- Keeps glue and dust out of a slide on a bench robot. The slide's carriage wraps round this cover, so only its two ends can be held.
- Datum: slide centreline x = 0, front end y = 0, underside of the slide's bed z = 0.
- End plates stand at y = 0 and y = 525, each with 3.4 mm holes at x = ±53.5, z = 68.
- Tunnel through the moving carriage: floor at z = 63.5, side faces at x = ±59, roof at z = 80.
- Operators lean on it: 100 N at mid-length must leave no lasting bend.
- Yearly need: 300.

Held only at its ends, this is a 525 mm beam that must also be a smooth lid. An extrusion in 6063-T6 gives both, and needs only sawing and four M3 threads.

It is 115 wide, which leaves 1.5 mm to the carriage at each side, and its top at z = 72 stays 8 mm under the roof. The skin is 2.5 mm. The edges are 4 mm wide and 7 deep, and each has a screw port at x = ±53.5, so no screw stands in the carriage's way. Two 4 mm ribs at x = ±18 stiffen the middle.

The section has about 1,100 mm⁴. A 100 N hand gives 13,100 N mm at mid-span, about 60 MPa, so the cover springs back. It bends about 4 mm under that load, though, and its screw ports, which reach down to z = 64.8, touch the carriage's floor at about 33 N. I accept the rub.

The model, in CadQuery:

```python
"""Y cover."""

import cadquery as cq

PITCH = {3: 0.5, 4: 0.7, 5: 0.8, 6: 1.0, 8: 1.25}
HANDS = (-1, 1)
BASE_L = 525
COVER_BACK = 65
Y_COVER_RIB = (18, 4)
Y_COVER_HALF, Y_COVER_Z, Y_COVER_PORT = 57.5, 72, (53.5, 68)


def both_sides(half):
    """The corners of an outline that is symmetric about x = 0."""
    return [*half, *((-x, z) for x, z in reversed(half))]


def screw_ports(body, centres, d, bead, openings):
    """Beads and open screw ports of an extrusion, at the tap's core size; openings: the way each one opens."""
    core = round(d - PITCH[d], 1)
    body = body.union(cq.Workplane("XZ").pushPoints(centres).circle(bead).extrude(-BASE_L))
    body = body.cut(cq.Workplane("XZ").pushPoints(centres).circle(core / 2).extrude(-BASE_L))
    for (x, z), angle in zip(centres, openings):
        opening = (
            cq.Workplane("XZ")
            .transformed(offset=(x, z, 0), rotate=(0, 0, angle))
            .moveTo((bead + 0.5) / 2, 0)
            .rect(bead + 0.5, core / 2)
            .extrude(-BASE_L)
        )
        body = body.cut(opening)
    return body


x, z = Y_COVER_PORT
ports = [(h * x, z) for h in HANDS]
cover = (
    cq.Workplane("XZ")
    .polyline(both_sides([(x - 0.5, Y_COVER_Z), (x, Y_COVER_Z - 0.4), (x + 0.5, Y_COVER_Z), (Y_COVER_HALF, Y_COVER_Z),
                          (Y_COVER_HALF, COVER_BACK), (x, COVER_BACK), (x, Y_COVER_Z - 2.5)]))
    .close()
    .extrude(-BASE_L)
    .edges("|Y and (<X or >X)")
    .fillet(1)
)
cover = screw_ports(cover, ports, 3, 3.2, (-20, -160))

rib_h = Y_COVER_Z - COVER_BACK - 1
ribs = (
    cq.Workplane("XZ")
    .pushPoints([(h * Y_COVER_RIB[0], COVER_BACK + rib_h / 2) for h in HANDS])
    .rect(Y_COVER_RIB[1], rib_h)
    .extrude(-BASE_L)
    .edges("|Y")
    .fillet(0.5)
)
cover = cover.union(ribs)

for y, depth in ((0, -10), (BASE_L, 10)):
    cover = cover.cut(cq.Workplane("XZ", origin=(0, y, 0)).pushPoints(ports).circle(3 / 2).extrude(depth))

result = cover
```
